Seen from ahead, this is the left front arm of a folding drone, which carries one motor. Measure from the hinge axis, with z = 0 on the ledge under the hinge.

The hinge pin is 4.4 mm across, between that ledge and a collar at z 9.0. The arm swings 117.5°, clockwise from above when folding, under a roof at z 11.1. The body's side wall, 3 mm inboard of the hinge axis, comes lower: the neck must pass under its edge at z 9.2. Open, a wall stops its leading flank 5 mm from the centre line. Folded, a rib 23 mm from the hinge axis stops the other flank. A spring nose with a right-angled tip, rounded to a radius of 1.45 mm, pushes on the hinge at radius 4.8 mm, between z 5 and 11, with 9 to 15 N. Seen from above, it stands 144.5° anticlockwise of the open arm. It must click in at both ends and hold the arm against its stop.

The motor's axis is at 75.7 mm and its base at z 7.7. The base is 16.8 mm wide, with three M1.6 threads at radius 5.5 mm. Three 0.8 mm wires run from motor to hinge. A separate cover with a landing leg closes the underside. A clip-on guard enters from above, outboard of the motor. A hand may load the motor with 15 N. Yearly: 100,000.

Wires must lie inside and a cover comes from below, so the arm is a channel open downwards, moulded in ABS with 1.1 mm walls. The mould needs no slide.

The neck beside the hinge is the weak place. A rib 1.5 mm wide runs through it and brings the section modulus to about 45 mm³: 15 N × 72 mm / 45 = 24 MPa, against about 40 at yield.

The eye has a 4.5 mm bore and 0.1 mm of end play. Its flange, 4.8 mm in radius, has two right-angled notches 0.65 mm deep. Each lies 2° past its stop, so the spring keeps pushing the arm home. A web ties the eye to the flank that meets the wall. The wall on the other side ends short of the eye, which lets the wires out round it.

The motor sits on a 1.2 mm floor. Three bosses along the beam and two beside the leg take the cover's screws. Two crescent pockets outboard take the guard.

CAD program (FreeCAD, mm):

```python
"""Front arm left."""

import math

import FreeCAD as App
import Part
from FreeCAD import Vector

SIDES = (-1, 1)  # left, right
THIN = 1.1  # walls
DRAFT = 1.0
SHUT_DRAFT = 2.5  # the gap for the wires, where steel shuts on steel
PLAY = 0.2
SMALL_PILOT = 1.1
SMALL_BOSS = 3.2
EYE_BORE = 4.5
HUB_D = 6.5
FLANGE_R = 4.8
EYE_FOOT = 0.1
EYE_TOP = 9.0
FLANGE_Z = 6.8
PIVOT_DRAFT = 0.5
NECK_DIMPLE, NECK_DIMPLE_AT = (1.6, 0.25), (8, -0.5)  # diameter and depth; x and y
FOLDED_SPLAY = 8  # folded arms stand this far off the body's side
POD_R, ARM_LOW, ARM_HIGH = 8.8, -7, 12
KEEL = (2.6, 18, -1.2, 0.3)
arm = dict(pivot=(23.4, -22, 33.3), motor=(85, -66, 41),
           plan=[(0, 0, 5.1, 4.8), (4, 0, 5.1, 4.8), (13, -0.6, 5.3, 3.9)], tip=(5.3, 3.9),  # x, centre, half widths low and high
           back=[(17, 10.7)], belly=[(-8, PLAY), (11, PLAY), (25, -2.8)], pod_floor=-1.0,
           ramp=(10.2, 13.8), screws=(24, 44, 63))
GUARD_OFFSET, GUARD_R, GUARD_TOP = 3.5, 10.4, 3.7  # socket for a clip-on propeller guard; the guards are left off
LEG_SCREW = (4.7, 5.1)
DETENT_LEAF = (0.25, 19, 6.0)
DETENT_BEND = 1.2
DETENT_DEPTH = 0.55
DETENT_LEAD = 2
MOTOR_SCREW = 1.6
MOTOR_SCREW_R = 5.5
MOTOR_SEAT_T = 1.2

UP = Vector(0, 0, 1)


def oblong(x0, x1, y0, y1):
    return [(x0, y0), (x1, y0), (x1, y1), (x0, y1)]


def centred(width, length, x=0, y=0):
    return oblong(x - width / 2, x + width / 2, y - length / 2, y + length / 2)


def corners(outline):
    return zip([outline[-1], *outline[:-1]], outline, [*outline[1:], outline[0]])


def inset(outline, by):
    """The outline moved in by so much."""
    hand = math.copysign(1, sum(a[0] * b[1] - b[0] * a[1] for a, b, _ in corners(outline)))
    moved = []
    for a, b, c in corners(outline):
        u = Vector(b[0] - a[0], b[1] - a[1], 0).normalize()
        v = Vector(c[0] - b[0], c[1] - b[1], 0).normalize()
        step = hand * by / (1 + u.dot(v))
        moved.append((b[0] - (u.y + v.y) * step, b[1] + (u.x + v.x) * step))
    return moved


def sketch(outline, z=0):
    """A closed wire through corner points (x, y)."""
    return Part.makePolygon([Vector(x, y, z) for x, y in [*outline, outline[0]]])


def side_face(profile, y=0):
    """An upright face from corner points (x, z)."""
    return Part.Face(Part.makePolygon([Vector(x, y, z) for x, z in [*profile, profile[0]]]))


def lean(height, draft=DRAFT):
    return abs(height) * math.tan(math.radians(draft))


def pad(outline, z0, z1, draft=DRAFT):
    """An outline at z0, drawn to z1; it narrows on the way by the draft."""
    return Part.makeLoft([sketch(outline, z0), sketch(inset(outline, lean(z1 - z0, draft)), z1)], True, True)


def turned(profile, x=0, y=0):
    """A profile (radius, z) revolved about an upright through x, y."""
    return side_face(profile).revolve(Vector(0, 0, 0), UP, 360).translated(Vector(x, y, 0))


def post(x, y, d, z0, z1, draft=DRAFT):
    """A round post or hole, d across at z0; it narrows towards z1 by the draft."""
    return Part.makeCone(d / 2, d / 2 - lean(z1 - z0, draft), abs(z1 - z0),
                         Vector(x, y, z0), Vector(0, 0, math.copysign(1, z1 - z0)))


def pilot(x, y, d, z0, z1):
    """A cored hole for a thread-forming screw, with a lead-in at z0."""
    end = d / 2 - (lean(z1 - z0, 0.55) if z1 - z0 > 6 else 0)
    return turned([(0, z0), (d / 2 + 0.25, z0), (d / 2, z0 + 0.25), (end, z1), (0, z1)], x, y)


def slab(profile, half=120):
    """A side profile drawn right through the piece."""
    return side_face(profile, -half).extrude(Vector(0, 2 * half, 0))


def along(line, at):
    """The height of a broken line (place, height) at a place."""
    a, b = next(((a, b) for a, b in zip(line, line[1:]) if at <= b[0]), line[-2:])
    return a[1] + (b[1] - a[1]) * (at - a[0]) / (b[0] - a[0])


def polar(radius, angle, x=0, y=0):
    return x + radius * math.cos(math.radians(angle)), y + radius * math.sin(math.radians(angle))


run = Vector(*arm["motor"]) - Vector(*arm["pivot"])
length, seat = math.hypot(run.x, run.y), run.z
heading = math.degrees(math.atan2(run.y, run.x))
fold = 90 - FOLDED_SPLAY - heading


def arm_plan(z, skin=0.0):
    """The beam's outline at a height, moved in by skin at its sides."""
    rows = [(x, y, along([(ARM_LOW, low), (ARM_HIGH, high)], z) - skin)
            for x, y, low, high in (*arm["plan"], (length, 0, *arm["tip"]))]
    return [*((x, y - half) for x, y, half in rows), *((x, y + half) for x, y, half in reversed(rows))]


def arm_belly(up=0.0):
    """The arm's underside in side view, or a line so far above it."""
    return [(x + up / 4, z + up) for x, z in (*arm["belly"], (length - POD_R - 1, arm["pod_floor"]), (length + 40, arm["pod_floor"]))]


def arm_centre(x):
    return along([*(row[:2] for row in arm["plan"]), (length, 0)], x)


def under_line(line):
    return slab([(-40, line[0][1]), *line[1:], (line[-1][0], -70), (-40, -70)])


def arm_skin(depth=0.0):
    """Neck, beam and motor pod, or the body that lies so deep inside them; open below."""
    outer, inner = arm["ramp"]
    back = [(-8, arm["back"][0][1]), *arm["back"], (length - POD_R - 1, seat), (length + 1, seat)]
    roof = depth * MOTOR_SEAT_T / THIN
    skin = Part.makeLoft([sketch(arm_plan(z, depth), z) for z in (ARM_LOW, ARM_HIGH)], True, True)
    skin = skin.cut(slab([*((x, z - roof) for x, z in back), (length + 1, 20), (-8, 20)]))
    # the beam steps down to the neck by a slanting ramp
    skin = skin.cut(pad([(-20, -8), (outer + depth - 0.8, -8), (inner + depth - 0.8, 8), (-20, 8)],
                        EYE_TOP - roof, ARM_HIGH + 1, -55))
    if not depth:
        crest = [e for e in skin.Edges if e.Length > 30 and e.CenterOfMass.z > seat - 1]
        skin = skin.makeChamfer(0.5, crest)
    return skin.fuse(post(length, 0, 2 * (POD_R - depth), seat - roof, ARM_LOW, -DRAFT)).removeSplitter()


def lead_gap():
    """The side wall at +y stops short of the hub, so that the motor's wires leave round it; the other runs on beside the hub."""
    return pad([(-9, -9), (0.4, -9), (0.4, 0), (3.4, 0), (3.4, 9), (-9, 9)], -1, FLANGE_Z, SHUT_DRAFT)


def guard_pockets():
    top, bottom, taper = GUARD_TOP + 1, -2, 0.6
    pockets = post(length + GUARD_OFFSET, 0, 2 * (GUARD_R - THIN), top, bottom, taper)
    pockets = pockets.cut(post(length, 0, 2 * (POD_R + 0.25), top, bottom, -taper))
    pockets = pockets.cut(pad(centred(40, THIN, length), top, bottom, -taper))
    wedge = [(length, 0), polar(30, -64, length), polar(30, 0, length), polar(30, 64, length)]
    return pockets.common(pad(wedge, top, bottom, taper))


def arm_body():
    """The arm that folds towards +y."""
    body = arm_skin()
    body = body.fuse(post(length + GUARD_OFFSET, 0, 2 * GUARD_R, GUARD_TOP, ARM_LOW, -DRAFT)).removeSplitter()
    body = body.cut(guard_pockets())
    body = body.cut(arm_skin(THIN))
    body = body.cut(under_line(arm_belly(THIN)))
    body = body.cut(lead_gap())
    body = body.fuse(turned([(0, EYE_FOOT), (HUB_D / 2 - 0.05, EYE_FOOT), (HUB_D / 2 + 0.05, FLANGE_Z),
                             (FLANGE_R, FLANGE_Z), (FLANGE_R, EYE_TOP), (0, EYE_TOP)])).removeSplitter()
    body = body.fuse(pad([(0.6, -2.5), (3, -1), (3.6, -4.5), (0.6, -4.5)], PLAY + THIN, EYE_TOP - 0.5, -0.6))  # web from the hub to the wall that meets the stop
    keel = pad(oblong(*KEEL), PLAY + THIN, ARM_HIGH, -0.7).common(arm_skin(THIN / 2))
    body = body.fuse(keel).removeSplitter()
    body = body.cut(turned([(0, EYE_FOOT), (EYE_BORE / 2 + 0.25, EYE_FOOT), (EYE_BORE / 2, EYE_FOOT + 0.3),
                            (EYE_BORE / 2 - lean(EYE_TOP / 2, PIVOT_DRAFT), EYE_TOP / 2),
                            (EYE_BORE / 2, EYE_TOP - 0.3), (EYE_BORE / 2 + 0.25, EYE_TOP), (0, EYE_TOP)]))
    inward = 180 - heading
    floor, mouth = FLANGE_R - DETENT_DEPTH - 0.1, FLANGE_R + 0.2
    apex = FLANGE_R - DETENT_DEPTH - (DETENT_BEND + DETENT_LEAF[0]) * (math.sqrt(2) - 1)
    for angle in (inward + DETENT_LEAD, inward - fold - DETENT_LEAD):  # right-angled notches for the detent: open, folded
        notch = pad([(floor, apex - floor), (mouth, apex - mouth), (mouth, mouth - apex), (floor, floor - apex)], FLANGE_Z, EYE_TOP, 0)
        body = body.cut(notch.rotated(Vector(0, 0, 0), UP, angle))
    body = body.cut(post(*NECK_DIMPLE_AT, NECK_DIMPLE[0], EYE_TOP, EYE_TOP - NECK_DIMPLE[1], 45))
    for x in arm["screws"]:
        y, foot = arm_centre(x) - 0.3, along(arm_belly(), x) + 2.5
        roof = along([*arm["back"], (length - POD_R - 1, seat)], x)
        body = body.fuse(post(x, y, SMALL_BOSS - PLAY, foot, roof - 0.7, -0.5))
        wall = along(arm_plan(roof, 0.5)[:4], x)
        web = Part.makeLoft([sketch(oblong(x - 0.55, x + 0.55, wall - lean(roof - foot, 4.4), y), foot),
                             sketch(oblong(x - 0.65, x + 0.65, wall, y), roof - 0.7)], True, True)
        body = body.fuse(web).removeSplitter()
        body = body.cut(pilot(x, y, SMALL_PILOT, foot, foot + 4.5))
    rim = arm["pod_floor"] + THIN
    for side in SIDES:  # bosses for the leg's screws, and ribs that its heel bears on
        x, y = length + LEG_SCREW[0], side * LEG_SCREW[1]
        body = body.fuse(post(x, y, SMALL_BOSS - PLAY, rim, seat - 0.7, -DRAFT))
        body = body.cut(pilot(x, y, SMALL_PILOT, rim, seat - MOTOR_SEAT_T))
        rib = pad(oblong(length + 0.3, length + 0.3 + THIN, side * 2.6, side * (POD_R - 0.7)), rim, seat - 0.7, -DRAFT)
        body = body.fuse(rib).removeSplitter()
    under_seat = seat - MOTOR_SEAT_T
    body = body.cut(Part.makeCylinder(2.2, MOTOR_SEAT_T, Vector(length, 0, under_seat)))
    for angle in (0, 120, 240):
        at = Vector(*polar(MOTOR_SCREW_R, angle, length), under_seat)
        body = body.cut(Part.makeCylinder(MOTOR_SCREW / 2 + 0.1, MOTOR_SEAT_T, at))
    slot = Part.makeBox(2.6, 3.6, MOTOR_SEAT_T + 1.5, Vector(length - MOTOR_SCREW_R - 1.3, -1.8, under_seat - 0.5))
    uprights = [e for e in slot.Edges if e.BoundBox.ZLength > 1]
    body = body.cut(slot.makeFillet(0.8, uprights))  # for the wires
    return body.removeSplitter()


part = arm_body()

result = part.mirror(Vector(0, 0, 0), Vector(0, 1, 0))
Part.show(result)
```
